- Middle of three segments in a toy hand's ring finger, which curls into the palm.
- Datum: rear joint's axis; x toward the fingertip, z toward the back of the finger. The front joint's axis is at x = 31.
- Rear joint closes 78 degrees, front joint 44. The faces of neighbouring segments are the stops.
- Pull strap: 5 x 0.55, passing through only 5.3 below the hinges, so that a short stroke curls the finger far. It also pushes the finger open. Bending radius 3 at least.
- Hinge links at both ends: polypropylene, 14 x 1.2, underside at z = -0.25, 10.5 deep from each axis, entering 0.3 low, then permanently fixed.
- Fingers on both sides leave 23 of width.
- 70 N pull along the finger.
- 100,000 a year, indoors; moulds that only open and shut.

A strap 5.3 mm under the hinges would hang in mid-air in a finger this deep, so a shelf carries it. The shelf is 1.2 mm thick, with its top at z = -5.6, and spans the hollow from wall to wall. A fin 2 mm above it keeps the strap from buckling when it pushes. These are the sizes before draft, which thickens the shelf to 1.5 mm at mid-length and leaves 1.8 mm under the fin.

The piece is polypropylene, to weld to the links. Two cores form the inside, drawn from the ends and meeting halfway. Shelf, fin and link stops all run lengthwise, so the cores slide off them.

The lower edge of each end face is set back from the joint's axis by half the joint's angle and one degree more: 40 degrees at the rear, 23 at the front. The joint reaches full curl just before the faces meet. Where the shelf ends at each face, its edge is rounded to 3 mm for the strap.

The body is 20.3 mm wide at the rear and 19.7 at the front. Its side walls are 1.3 mm in the rear half and thin to 1.0 at the front face, because the outside tapers forward while the front core widens toward its mouth. A crescent is scooped from the back at both joints.

The part in CadQuery (millimetres):

```python
"""Ring finger middle."""

import math
import cadquery as cq

RIB_DRAFT = 0.6
PLAY = 0.2
REACH = 26  # sizes the cutters beyond the end faces, well past the piece
FIST = (78, 78, 44)  # degrees of curl
CROWN, WAIST, BELLY, FINGER_FULLNESS = 3.7, -1.8, -10.8, 3
FINGER_WALL, FINGER_DRAFT, FINGER_EDGE = 1.3, 0.6, 0.4
GAP, FACE_BLEND = 3.8, 3  # between two segments; under the webs it opens to a wedge
CRESCENT_X, CRESCENT_R, CRESCENT_SLOPE = -1.7, 7.2, 20
FLOOR, FLOOR_R, SHELF, SHELF_THICK, RAIL_Y, RAIL_THICK = -8.9, 5, -5.6, 1.2, 5.4, 1
FLARE_R = 3  # rounds every edge that a strap bends over
STOP_WIDTH, STOP_PITCH, FIN_LIFT, FIN_R = 1.2, 3.2, 2, 1.2  # two ribs take a link's thrust; a fin between them keeps a pushed strap down
LINK_WIDTH = 14
LINK_HALF = 10.5
LINK_THICK = 1.2
RIDGE = 0.3
LINK_STOP = LINK_HALF + 0.05
LINK_BOTTOM = -0.25  # the flat underside of link and web
LINK_TOP = LINK_BOTTOM + LINK_THICK
RAIL_TOP = LINK_BOTTOM - RIDGE - PLAY / 2  # a link goes in lower by its ridges
STRAP_WIDTH = 5
STRAP_WAY = STRAP_WIDTH + 1.5


def tan(degrees):
    return math.tan(math.radians(degrees))


def bow(y0, y1, z0, z1, n, spans=12):
    """Points (y, z) at even steps on half a superellipse from y1 over z1 to y0. n: 2 is an ellipse, 4 nearly square."""
    turns = [k * math.pi / 400 for k in range(401)]
    fine = [((y0 + y1) / 2 + (y1 - y0) / 2 * math.copysign(abs(math.cos(t)) ** (2 / n), math.cos(t)),
             z0 + (z1 - z0) * round(math.sin(t), 9) ** (2 / n)) for t in turns]
    run = [0]
    for a, b in zip(fine, fine[1:]):
        run.append(run[-1] + math.dist(a, b))
    points = [fine[0]]
    for k in range(1, spans):
        s = run[-1] * k / spans
        i = sum(r <= s for r in run) - 1
        f = (s - run[i]) / (run[i + 1] - run[i])
        points.append(tuple(a + (b - a) * f for a, b in zip(fine[i], fine[i + 1])))
    return [*points, fine[-1]]


def curve(points, start, end):
    step = math.dist(points[0], points[1])
    return cq.Edge.makeSpline([cq.Vector(*p) for p in points], tangents=[cq.Vector(*t) * step for t in (start, end)],
                              parameters=list(range(len(points))), scale=False)


def oval(x, half, top, bottom):
    """Closed section of a finger at x, widest at the waist."""
    halves = [[(x, way * y, z) for y, z in bow(-half, half, WAIST, z1, FINGER_FULLNESS)] for way, z1 in ((1, top), (-1, bottom))]
    return cq.Wire.assembleEdges([curve(halves[0], (0, 0, 1), (0, 0, -1)), curve(halves[1], (0, 0, -1), (0, 0, 1))])


def skinned(sections):
    return cq.Workplane(obj=cq.Solid.makeLoft(sections, True))


def flare_x(bed, curl):
    """Where the rounding of a segment's mouth runs out into the strap's bed."""
    return face_x(bed - FLARE_R * (1 - math.sqrt(0.5)), curl) + FLARE_R * math.sqrt(0.5)


def flare(mouth, way, bed, curl):
    """Rounds the edge that the strap bends over."""
    run = flare_x(bed, curl)
    x, z = mouth + way * run, bed + (run + 2) * tan(RIB_DRAFT)
    plane = cq.Workplane("XZ", origin=(x, STRAP_WAY / 2, z))
    roller = plane.center(0, -FLARE_R).circle(FLARE_R).extrude(STRAP_WAY)
    return (
        cq.Workplane("XZ", origin=(x, STRAP_WAY / 2, z))
        .center(-way * FLARE_R, 1 - FLARE_R / 2)
        .rect(2 * FLARE_R, FLARE_R)
        .extrude(STRAP_WAY)
        .cut(roller)
    )


def face_x(z, curl):
    """How far a segment's end face stands from the axis at height z. The faces of a joint meet just past its full curl."""
    return GAP / 2 + min(z, 0) / BELLY * (-BELLY * tan(curl / 2 + 1) - GAP / 2)


def joint_gap(mouth, way, curl):
    """All that lies beyond a segment's end face."""
    corners = [(face_x(z, curl), z) for z in (2 * REACH, 0, -2 * REACH)] + [(-REACH, -2 * REACH), (-REACH, 2 * REACH)]
    return (
        cq.Workplane("XZ", origin=(0, 2 * REACH, 0))
        .polyline([(mouth + way * x, z) for x, z in corners])
        .close()
        .extrude(4 * REACH)
        .edges(cq.selectors.NearestToPointSelector((mouth + way * GAP / 2, 0, 0)))
        .fillet(FACE_BLEND)
    )


def bore_section(x, width, less):
    """The strap's tunnel, and over it a slot. A link slides in on its two rails, and the weld lifts it flat under the crown."""
    side, slot, rail, lead = width / 2 - FINGER_WALL - less, LINK_WIDTH / 2 + PLAY - less, RAIL_Y - less, LINK_HALF * tan(RIB_DRAFT)
    top, seat, under = LINK_TOP + lead - less, RAIL_TOP - lead + less, RAIL_TOP - lead - RAIL_THICK - less
    floor, r = FLOOR + less, FLOOR_R - less
    bend = r * (1 - math.sqrt(0.5))
    half = [(side, under), (rail, under), (rail, seat), (slot, seat), (slot, top)]
    return (
        cq.Workplane("YZ", origin=(x, 0, 0))
        .moveTo(side - r, floor)
        .threePointArc((side - bend, floor + bend), (side, floor + r))
        .polyline([*half, *[(-y, z) for y, z in half[::-1]], (-side, floor + r)], includeCurrent=True)
        .threePointArc((bend - side, floor + bend), (r - side, floor))
        .close()
        .val()
    )


def blade(x0, x1, y, thick, z0, z1):
    """What a slit in a core leaves: a rib that has these sizes at x0, and grows toward x1."""
    growth = 2 * abs(x1 - x0) * tan(RIB_DRAFT)
    return (
        cq.Workplane("YZ", origin=(x0, y, (z0 + z1) / 2))
        .rect(thick, z1 - z0)
        .workplane(offset=x1 - x0)
        .rect(thick + growth, z1 - z0 + growth)
        .loft(ruled=True)
    )


def bore(width, mouth, end, bed):
    """The room that one core leaves, from a segment's mouth to x = end, less the link's stops, the fin and the shelf."""
    way = math.copysign(1, end - mouth)
    room = skinned([bore_section(mouth, width, 0), bore_section(end, width, abs(end - mouth) * tan(RIB_DRAFT))])
    for s in (1, -1):
        room = room.cut(blade(mouth + way * LINK_STOP, end, s * STOP_PITCH, STOP_WIDTH, LINK_BOTTOM, CROWN))
    room = room.cut(blade(mouth, end, 0, width, bed - SHELF_THICK, bed))
    front = mouth + way * (LINK_STOP + 0.5)
    keeper = (
        blade(front, end, 0, STOP_WIDTH, bed + FIN_LIFT, CROWN)
        .edges(cq.selectors.NearestToPointSelector((front, 0, bed + FIN_LIFT)))
        .fillet(FIN_R)
    )
    return room.cut(keeper)


def crescent(mouth, way):
    height = CROWN + 0.5 - LINK_TOP
    return cq.Workplane(obj=cq.Solid.makeCone(CRESCENT_R, CRESCENT_R + height * tan(CRESCENT_SLOPE), height,
                                              pnt=cq.Vector(mouth + way * CRESCENT_X, 0, LINK_TOP)))


def finger_rows(width, stations):
    return [(x, width / 2 - less, CROWN - less, BELLY + less) for x in stations for less in [x * tan(FINGER_DRAFT)]]


place = 1

width, length, bed = 20.3, 31, SHELF
mouths = list(zip((0, length), (1, -1), FIST[place:]))

piece = skinned([oval(*row) for row in finger_rows(width, (-1, length + 1))])
for mouth in mouths:
    piece = piece.cut(joint_gap(*mouth))

# the rims of both end faces, without the long seams of the skin
piece = (
    piece.faces()
    .filter(lambda f: f.geomType() not in ("PLANE", "CYLINDER"))
    .edges()
    .filter(lambda e: e.BoundingBox().xlen < length / 2)
    .fillet(FINGER_EDGE)
)

rooms = [bore(width, x, length / 2, bed) for x, _, _ in mouths]
piece = piece.cut(rooms[0].union(rooms[1]))
for x, way, curl in mouths:
    piece = piece.cut(flare(x, way, bed, curl))
for x, way, _ in mouths:
    piece = piece.cut(crescent(x, way))

result = piece
```
